A cable opening, 62 × 38 mm, lies in the floor of a shallow pocket on a robot's elbow housing, and a lid must close it against splashes and carry on the housing's outer shape. The datum is the middle of the pocket's floor. The pocket is 79 × 73 mm, as cast, with four M4 threads 7 mm deep on a 60 × 54 mm rectangle. A foam gasket 3 mm thick is to be squeezed to 2 mm. The housing's skin there is a drum of 72.5 mm radius whose axis runs parallel to the 73 mm side, 55 mm below the floor; toward the front a neck grows out of it and lifts the skin to about 15 mm above the floor at the pocket's edge. Screw heads must lie below the skin. The run is 2000 a year.

The curved skin rules out a sheet lid, and 2000 a year justifies a mould, so this is an ABS shell. It is 76 × 70 mm, which leaves 1.5 mm all round for a cast pocket that strays. Its sides lean in by 1.5° so that it leaves the mould straight.

The foam must not decide how tight the screws are. A foot 2 mm high under each screw stands on the metal, so the gasket is squeezed by exactly a third and the plastic isn't bent.

Each M4 head sits in a well 8.5 mm wide, 4 mm above the pocket's floor. At the screws the skin is about 10 mm above that floor, so the heads are well sunk. The shell is 2.5 mm thick, and the wells' walls are kept thinner toward the inside, about 1.6 mm, against sink marks outside. Toward the cover's edge each well runs into the sides, and the plastic is about 3.7 mm thick, right up to the skin. The sides may sink there, but they are hidden in the pocket; a sink in the skin between a well and the edge would show, so the first mouldings are looked at there, and the holding pressure is kept on longer if they need it. Inside corners are rounded to 1.3 mm.

CAD program (build123d, mm):

```python
"""Arm cover. Its rim lies on the squeezed gasket at z = 0, which is 2 mm above the pocket's floor; z points out of the pocket, and x to the front."""

import math
from bisect import bisect
from collections import namedtuple
from functools import cache
from itertools import accumulate
from build123d import *

LINK_LENGTH = 455
DRAFT = 1.5
STOCK = 2
DRUM_R, NECK_END = 72.5, 123
ARM_ROWS = [(-44, -20, 50, -36, 36, 3, 3), (-20, -40, 72, -40, 40, 3.4, 3.4), (15, -55, 81, -45, 45, 3.4, 3.4), (55, -55, 82.5, -49, 49, 3.1, 3.1),
            (90, -42, 82.5, -49.5, 49.5, 3.1, 3.1), (NECK_END + STOCK, -31, 82, -47.5, 47.5, 3.2, 3.2)]
BLEND = 8
NECK_KNOBS = [(108, 30, 52, 12), (108, 6, 51, 12)]
Gear = namedtuple("Gear", "size steps flange pcd count screw out_d out_long out_pcd out_count out_screw hub hub_from hub_to bore grams cup roller tilt pin", defaults=(None,))
GEAR_25 = Gear(25, ((70, 4.5, 13.5), (88, 13.5, 34.5), (85, 34.5, 48)), 1, 79, 12, 4, 60, 13, 51, 12, 4, 24, 1, 44, 14, 1400, 64, 2.3, 150)
Motor = namedtuple("Motor", "watts torque brake frame corner pcd screw flange pilot stages rotor shaft shaft_long grams")
MOTOR_400 = Motor(400, 1.3, 1.3, 60, 79, 70, 4, 7, 38, ((58, 48), (48, 68), (38, 90)), 36, 14, 30, 1150)
CLEAR = {3: 3.4, 4: 4.5, 5: 5.5, 10: 11}
Flange = namedtuple("Flange", "d thick pcd count clock spigot gear motor")  # without a spigot, its rim centres it
FLANGE_SMALL = Flange(116, 12, 104, 8, 2.5, 0, GEAR_25, MOTOR_400)
Fork = namedtuple("Fork", "x z inner outer sunk half flange pry")
ELBOW = Fork(LINK_LENGTH, 0, 54.5, 96, 0, 52.5, FLANGE_SMALL, 180)
COVER_WALL = 2.5
PANEL_GRIP = 4
ARM_COVER, ARM_COVER_AT, ARM_COVER_LEAN = (76, 70, 8), 55, 25
COVER_INSET = 8
WELL_D = 8.5
COVER_FILLET = 1.3
WELL_WALL = 1.6
FOAM = 3
SQUEEZED = 2 / 3
FOOT_D = {3: 6, 4: 8}
LUG_D = 15


def quarter(x, mid, high, wide, n):
    """A quarter of a section across X: from the parting (y = 0) at height mid + high, round to the widest line at y = wide."""
    lean = math.copysign(min(math.tan(math.radians(DRAFT)) * abs(wide), 0.3 * abs(high)), high)
    turns = [k * math.pi / 400 for k in range(201)]
    rise = [math.sin(t) ** (2 / n) for t in turns]
    fine = [Vector(x, wide * r, mid + (high - lean * r) * max(math.cos(t), 0) ** (2 / n)) for t, r in zip(turns, rise)]
    fine[-1] = Vector(x, wide, mid)
    run = [0, *accumulate((b - a).length for a, b in zip(fine, fine[1:]))]
    spots = [(bisect(run, s := run[-1] * k / 7) - 1, s) for k in range(1, 7)]
    points = [fine[0], *(fine[i] + (fine[i + 1] - fine[i]) * ((s - run[i]) / (run[i + 1] - run[i])) for i, s in spots), fine[-1]]
    ways = [way.normalized() * (run[-1] / 7) for way in (Vector(0, wide, -lean), Vector(0, 0, -high))]
    return Edge.make_spline(points, ways, parameters=list(range(8)), scale=False)


def section(x, low, high, right, left, n_right, n_left):
    return Wire([quarter(x, (low + high) / 2, way * (high - low) / 2, *side) for side in ((left, n_left), (right, n_right)) for way in (1, -1)])


def row_at(rows, x):
    """The row at x, on curves that pass through the given rows and never overshoot them."""
    rates = [[(v - u) / (b[0] - a[0]) for u, v in zip(a, b)] for a, b in zip(rows, rows[1:])]
    slopes = [rates[0], *([2 * p * q / (p + q) if p * q > 0 else 0 for p, q in zip(a, b)] for a, b in zip(rates, rates[1:])), rates[-1]]
    k = min(max(bisect([r[0] for r in rows], x) - 1, 0), len(rows) - 2)
    h = rows[k + 1][0] - rows[k][0]
    t = (x - rows[k][0]) / h
    return tuple((1 + 2 * t) * (1 - t) ** 2 * a + t * (1 - t) ** 2 * h * p + t * t * (3 - 2 * t) * b + t * t * (t - 1) * h * q
                 for a, b, p, q in zip(rows[k], rows[k + 1], slopes[k], slopes[k + 1]))


def body(rows, wall=0.0, barrel=False, count=13):
    """A smooth solid along X through the rows; with wall, the room inside it. barrel closes the far end round an axis along Y."""
    even = [row_at(rows, rows[0][0] + (rows[-1][0] - rows[0][0]) * k / (count - 1)) for k in range(count)]
    even = [(x, low + wall, high - wall, right + wall, left - wall, *n) for x, low, high, right, left, *n in even]
    solid = Solid.make_loft([section(*row) for row in even])
    if barrel:
        x, low, high, right, left, n_right, n_left = even[-1]
        mid = (low + high) / 2
        half = Face(Wire([quarter(x, mid, high - mid, left, n_left), quarter(x, mid, high - mid, right, n_right), Edge.make_line((x, right, mid), (x, left, mid))]))
        solid = solid.fuse(Solid.revolve(half, 180, Axis((x, 0, mid), (0, 1, 0))))
    return solid


def across(y=0, way=1, x=0, z=0):
    """A plane at y whose normal points left (1) or right (-1)."""
    return Plane((x, y, z), x_dir=(1, 0, 0), z_dir=(0, way, 0))


def corners(long, wide, x=0):
    return [(x + i * long / 2, j * wide / 2) for i, j in ((-1, -1), (1, -1), (1, 1), (-1, 1))]


def rod(plane, d, start, end, at=(0, 0), taper=0):
    """A round bar along the plane's normal; with taper (degrees) it narrows toward its end."""
    foot = Plane(plane.from_local_coords((*at, start)), x_dir=plane.x_dir, z_dir=plane.z_dir * math.copysign(1, end - start))
    long = abs(end - start)
    return Solid.make_cone(d / 2, d / 2 - long * math.tan(math.radians(taper)), long, foot) if taper else Solid.make_cylinder(d / 2, long, foot)


def block(x0, x1, y0, y1, z0, z1):
    return Solid.make_box(x1 - x0, y1 - y0, z1 - z0, Plane((x0, y0, z0)))


def outline(points, radius=0):
    """A face in XY through the corners (x, y) or (x, y, radius)."""
    face = Face(Wire.make_polygon([p[:2] for p in points]))
    for p in points:
        if r := p[2] if len(p) > 2 else radius:
            face = face.fillet_2d(r, [min(face.vertices(), key=lambda v: math.hypot(v.X - p[0], v.Y - p[1]))])
    return face


def pad(long, wide, radius, grow=0):
    return outline(corners(long + 2 * grow, wide + 2 * grow), max(radius + grow, 1))


def drafted(plane, size, start, end, degrees=DRAFT, grow=0):
    """A rounded block (length, width, corner radius) that narrows from start to end."""
    lean = abs(end - start) * math.tan(math.radians(degrees))
    return Solid.make_loft([(plane.offset(h) * pad(*size, grow - k)).outer_wire() for h, k in ((start, 0), (end, lean))], ruled=True)


def moved(plane, u, v):
    return Plane(plane.from_local_coords((u, v, 0)), x_dir=plane.x_dir, z_dir=plane.z_dir)


def turned(profile, plane=Plane.XY):
    """A round solid about the plane's normal, from corners (radius, height) or (radius, height, fillet)."""
    return plane * Solid.revolve(Plane.XZ * outline(profile), 360, Axis.Z)


def drum(radius, crown, half):
    """A crowned drum about Y: two arcs that lean away from the parting."""
    lean = half * math.tan(math.radians(DRAFT))
    mid, edge = radius - lean / 2 - crown / 4, radius - lean - crown
    arcs = [Edge.make_three_point_arc((radius, 0, 0), (mid, way * half / 2, 0), (edge, way * half, 0)) for way in (1, -1)]
    rim = Wire.make_polygon([(edge, half, 0), (0, half, 0), (0, -half, 0), (edge, -half, 0)], close=False)
    return Solid.revolve(Face(Wire([*arcs, *rim.edges()])), 360, Axis.Y).rotate(Axis.Y, 170)


def blended(hub, beam):
    """A hub and the beam that grows out of it, with a fillet between them. Both are symmetric about the parting."""
    both = hub + beam
    seam = max(new_edges(hub, beam, combined=both), key=lambda edge: edge.center().Y + edge.center().Z)
    left = both.fillet(BLEND, [seam]).split(across())
    return left + left.mirror(across())


Holes = namedtuple("Holes", "plane spots d deep kind pitch sunk", defaults=(None, 0))


def lug(plane, start, d=LUG_D):
    """A round boss, which ends at the plane."""
    return turned([(0, start), (d / 2 - 0.04 * start, start), (d / 2, 0, 2), (0, 0)], plane)


def knob(size, way=-1):
    x, z, out, d = size
    return lug(across(way * out, way, x, z), -15, d)


def panel_screws(seat, size):
    return Holes(seat, corners(size[0] - 2 * COVER_INSET, size[1] - 2 * COVER_INSET), 4, 7, "tap")


ARM_SEAT = Plane((0, 0, 0), x_dir=(math.cos(math.radians(ARM_COVER_LEAN)), 0, math.sin(math.radians(ARM_COVER_LEAN))),
                 z_dir=(-math.sin(math.radians(ARM_COVER_LEAN)), 0, math.cos(math.radians(ARM_COVER_LEAN)))).offset(ARM_COVER_AT)


@cache
def arm_skin(stock=0):
    with BuildPart() as skin:
        add(blended(drum(DRUM_R, 1.4, ELBOW.half + 2 * BLEND), body(ARM_ROWS)))
        add([knob(size) for size in NECK_KNOBS])
        add(block(-100, NECK_END + stock + 0.001 * stock, -ELBOW.half - stock, ELBOW.half + stock, -100, 100), mode=Mode.INTERSECT)
    return skin.part


Cover = namedtuple("Cover", "outer room feet wells holes")
PANEL_LIFT = FOAM * SQUEEZED


def creases(part):
    """The edges at which two faces meet at an angle."""
    normals = {}
    for face in part.faces():
        for edge in face.edges():
            normals.setdefault(edge, []).append(face.normal_at(edge @ 0.5))
    return part.edges().filter_by(lambda edge: normals[edge][0].get_angle(normals[edge][-1]) > 25)


def hollow(inside, bosses):
    """The room inside a cover, round its bosses, with every corner rounded."""
    with BuildPart() as room:
        add(inside)
        add(bosses, mode=Mode.SUBTRACT)
        mouth = room.faces().sort_by(Axis.Z)[0].edges()
        fillet(creases(room.part).filter_by(lambda edge: edge not in mouth), COVER_FILLET)
    return room.part


def panel(skin, inside, seat, size):
    """A cover that fills a pocket in a casting and carries its skin on."""
    place, screws, floor = seat.offset(PANEL_LIFT).location.inverse(), panel_screws(seat, size).spots, PANEL_GRIP - PANEL_LIFT
    skin, inside = skin.moved(place), inside.moved(place)
    r = WELL_D / 2 + WELL_WALL
    lobe, out = COVER_INSET + r + 2, (COVER_INSET - r) / 2 + 1
    bosses = [drafted(moved(Plane.XY, u + math.copysign(out, u), v + math.copysign(out, v)), (lobe, lobe, r), 30, -2, 1, 0.5) for u, v in screws]
    return Cover(skin & drafted(Plane.XY, size, 0, 30), hollow(inside & drafted(Plane.XY, size, -1, 30, grow=-COVER_WALL), bosses), [rod(Plane.XY, FOOT_D[4], 0, -PANEL_LIFT, spot, DRAFT) for spot in screws],
                 [rod(Plane.XY, WELL_D, floor, 30, spot, -DRAFT) for spot in screws], [rod(Plane.XY, CLEAR[4], floor + 0.1, -PANEL_LIFT - 1, spot, -1) for spot in screws])


@cache
def arm_cover():
    return panel(arm_skin(), drum(DRUM_R - COVER_WALL, 0.9, ELBOW.half + STOCK) + body(ARM_ROWS, COVER_WALL + 0.2), ARM_SEAT, ARM_COVER)


cover = arm_cover()

with BuildPart() as part:
    add(cover.outer)
    add(cover.room, mode=Mode.SUBTRACT)
    add(cover.feet)
    add(cover.wells, mode=Mode.SUBTRACT)
    add(cover.holes, mode=Mode.SUBTRACT)

result = part.part
```
